Inside a drone's foam body, this joint ties the right wing's socket to a frame of carbon tubes. It is never taken apart.

Datum: the cross tie's axis at the aircraft's centreline; x right, y forward, z up.

- Cross tie: 8 mm tube along x, ending at x 82.
- Wing socket: 10 mm tube starting at x 89.5, y -0.3, running outward, swept back 30° and rising 2°.
- Two 6 mm rails, whose axes meet the tie's at x 78. Each starts 9 mm from that point. One runs forward, leaning 5.6° inboard; the other runs aft, leaning 20° inboard.
- An M3 screw from below at x 64, y 0, meets a face at z -11.7 and needs a metal thread.
- In a 6 g gust the socket brings in a bending moment of 10 N m.
- 800 a year are needed.

Four tubes arrive from four directions, and the greatest moment passes where none of them is continuous: the tie ends at x 82 and the socket starts at 89.5. Plastic alone must bridge that gap, so the joint swells to a solid node 18 mm across. Its section modulus is π × 18³ / 32 = 573 mm³, and 10 N m gives 17 MPa, well within sintered PA12. Cones lead from the node to the sleeves of socket and tie.

The sleeves are closed, with 2.2 mm walls and 0.25 mm of play for glue. They grip 22 mm of the socket, 25 mm of the tie and 16 mm of each rail.

No plain mould can draw four such bores. At 800 a year, laser sintering avoids a tool with slides in every direction. A boss below takes a heat-set M3 insert.

CAD program (build123d, mm):

```python
"""Right tee. The origin is at the aircraft's nose: the brief's datum lies at x 0, y -231.5, z 1.7 here, and the axes point the same ways."""

import math
from functools import cache
from build123d import *

JOINT_SWEEP, JOINT_OFFSET, DIHEDRAL = 30, 259, 2
SPAR_CHORD = 156
SPAR_Z = 4
SOCKET_D, SOCKET_SPAN = 10, (-65.5, -1.5)
TIE_D = 8
TIE_AFT = 231.5
TIE_HALF = 82
RAIL_D = 6
FRAME_Z = 1.7
RAIL_NODE, RAIL_FRONT, RAIL_REAR = (78, TIE_AFT), (62, 68), (17, 400)
RAIL_START = 9  # a rail ends so far from its node
BOND = 0.1  # play of a tube in foam or in carbon; moulded and sintered seats have twice as much or more
SADDLE_LENGTH = 22
TEE_WALL, TEE_TIE_GRIP, TEE_RAIL_GRIP = 2.3, 25, 16
TEE_NODE_X, TEE_NODE_D, TEE_FLARE = 89, 18, 14  # where no carbon runs through the tee, it bears 25 N m, 2.5 times the gust's moment
BODY_SCREWS = [(48, RAIL_FRONT[1]), (64, TIE_AFT), (0, 396)]  # x (both sides), aft
POST_Z = -10
DRAFT = 0.6
INSERT_HOLE = {2.5: 3.3, 3: 3.8}  # 0.2 under the knurl of a heat-set insert
INSERT_LENGTH = 4


def tan(degrees):
    return math.tan(math.radians(degrees))


JOINT = Rot(0, 0, -JOINT_SWEEP) * Pos(JOINT_OFFSET, 0, 0)
WING = JOINT * Rot(0, -DIHEDRAL, 0)


def at(x, aft, z=0):
    return Pos(x, -aft, z)


def post(x, aft, start, end, d, draft=0):
    """An upright cylinder or cone from height start to end, d across at end, and wider toward start by its draft."""
    way, length = math.copysign(1, end - start), abs(end - start)
    plane = Plane((x, -aft, start), z_dir=(0, 0, way))
    return Solid.make_cone(d / 2 + length * tan(draft), d / 2, length, plane) if draft else Solid.make_cylinder(d / 2, length, plane)


def cored(x, aft, mouth, floor, d):
    """A hole with draft, d across just inside its mouth."""
    return post(x, aft, mouth, floor, d - 2 * (abs(floor - mouth) - 2) * tan(DRAFT), DRAFT)


def rod(place, span, d):
    """A cylinder along x of that place."""
    return place * Solid.make_cylinder(d / 2, span[1] - span[0], Plane.YZ.offset(span[0]))


def toward(start, end):
    """A place on the frame at start, with x toward end."""
    return at(*start, FRAME_Z) * Rot(0, 0, math.degrees(math.atan2(start[1] - end[1], end[0] - start[0])))


SPAR = Pos(0, -SPAR_CHORD, SPAR_Z)
TIE = at(0, TIE_AFT, FRAME_Z)
FRONT_RAIL, REAR_RAIL = toward(RAIL_NODE, RAIL_FRONT), toward(RAIL_NODE, RAIL_REAR)


def screw_boss(x, aft, top=FRAME_Z - 2):
    return post(x, aft, top, POST_Z, 7.6, DRAFT)


def insert_hole(x, aft, depth=INSERT_LENGTH + 2.2):
    return cored(x, aft, POST_Z, POST_Z + depth, INSERT_HOLE[3])


def flare(place, start, end, d, grow=0):
    """A cone along x of that place, from the tee's node down to a sleeve of diameter d."""
    return place * Solid.make_cone(TEE_NODE_D / 2 + grow, d / 2 + grow, abs(end - start), Plane((start, 0, 0), z_dir=(end - start, 0, 0)))


def tee_node():
    """The swelling where socket and cross tie meet."""
    start = SOCKET_SPAN[0]
    with BuildPart() as node:
        with Locations(TIE * Pos(TEE_NODE_X, 0, 0)):
            Sphere(TEE_NODE_D / 2 + 0.3)
        add([flare(WING * SPAR, start, start + TEE_FLARE + 1, SOCKET_D + 2 * TEE_WALL - 0.2), flare(TIE, TIE_HALF, TIE_HALF - TEE_FLARE - 1, TIE_D + 2 * TEE_WALL - 0.2), rod(TIE, (TIE_HALF, TEE_NODE_X), TEE_NODE_D)])
    return node.part


@cache
def make_right_tee():
    """Four closed sleeves carry the wing's bending from its socket into the cross tie and the rails."""
    start, rail_end = SOCKET_SPAN[0], RAIL_START + TEE_RAIL_GRIP
    sleeves = [  # place, the tube's diameter, the sleeve's span, the bore's span
        (WING * SPAR, SOCKET_D, (start - 4, start + SADDLE_LENGTH), (start - 0.3, start + SADDLE_LENGTH + 1)),
        (TIE, TIE_D, (TIE_HALF - TEE_TIE_GRIP, TIE_HALF + 7), (TIE_HALF - TEE_TIE_GRIP - 1, TIE_HALF + 0.3)),
        *((rail, RAIL_D, (0, rail_end), (RAIL_START - 0.3, rail_end + 1)) for rail in (FRONT_RAIL, REAR_RAIL))]
    with BuildPart() as tee:
        add([rod(place, span, d + 2 * TEE_WALL) for place, d, span, _ in sleeves])
        add([screw_boss(*BODY_SCREWS[1]), tee_node()])
        add([*(rod(place, bore, d + 2.5 * BOND) for place, d, _, bore in sleeves), insert_hole(*BODY_SCREWS[1])], mode=Mode.SUBTRACT)
    return tee.part


result = make_right_tee()
```
